The lift screw of a wafer robot turns in two angular contact bearings, and this part holds down their 32 mm outer rings and carries the urethane ring that stops the ball nut at the bottom. Measured from the screw's axis and the top of the bearing housing, which is 54 mm across with four M4 threads on a 43 mm circle, the bearings stand 2 mm proud, the screw is 16.5 mm thick and widens to 20 mm at 7 mm up, and the urethane ring, 34 x 24 x 10 mm, must meet the nut at 16 mm, where the nut's own screw heads hang down to 10 mm. A runaway nut strikes with an estimated 13.3 kN and can sink 3.2 mm into the ring; the air is ISO Class 3, and the yearly need is 300.

The heights settle the thickness. The urethane ring starts at 16 - 10 = 6 mm and the bearings end at 2 mm, so 4 mm of metal lies between them. A recess 1.5 mm deep goes over the bearings, which makes 5.5 mm in all and leaves a gap of 0.5 mm to the housing. The screws therefore clamp the bearings and not the housing's face.

A blow of 13.3 kN spreads over the ring's 456 mm², or 29 MPa, which is low for 6061 aluminium. It goes straight through the web into the outer rings. The piece is a disc, and I turn it.

The screws must be countersunk. M4 cap heads would stand up to 10 mm, where the nut's screw heads already are before the ring gives way. On the 43 mm circle the countersinks begin 17 mm from the axis, just at the urethane ring's edge. The bore is 23 mm: it supports the ring's full width and clears the screw's 16.5 mm shoulder.

The part in OpenSCAD (millimetres):

```openscad
// Bearing retainer. Its recess clamps the outer rings, and its face carries the lower bumper.
// z = 0 is its underside, 0.5 mm above the top of the bearing housing.

$fn = 96;

BRACKET_BOSS_D = 54;
RETAINER_T = 5.5;
RETAINER_RECESS = 1.5;
RETAINER_BORE = 23;
RETAINER_PCD = 43;
GAP = 0.5;
BEARING_7201 = [12, 32, 10];  // bears 14.6 kN along the screw; a bumper gives 13.3 at most
CLEARANCE_M4 = 4.5;
eps = 0.01;

module disc(d, z0, z1) {
    translate([0, 0, z0])
        cylinder(d = d, h = z1 - z0);
}

module bolt_circle(pcd, count, start = 0) {
    for (k = [0 : count - 1])
        rotate([0, 0, start + 360 * k / count])
            translate([pcd / 2, 0, 0])
                children();
}

// Screw hole down from z = 0, with a 90 degree countersink for a screw of size m.
module countersink(m, clearance, through) {
    translate([0, 0, -through - eps])
        cylinder(d = clearance, h = through + 2 * eps);
    translate([0, 0, -0.62 * m])
        cylinder(r1 = m / 2, r2 = 1.12 * m + eps, h = 0.62 * m + eps);
}

difference() {
    disc(BRACKET_BOSS_D, 0, RETAINER_T);
    disc(BEARING_7201[1] + GAP, -eps, RETAINER_RECESS);
    disc(RETAINER_BORE, -eps, RETAINER_T + eps);
    translate([0, 0, RETAINER_T])
        bolt_circle(RETAINER_PCD, 4, 45)
            countersink(4, CLEARANCE_M4, RETAINER_T);
}
```
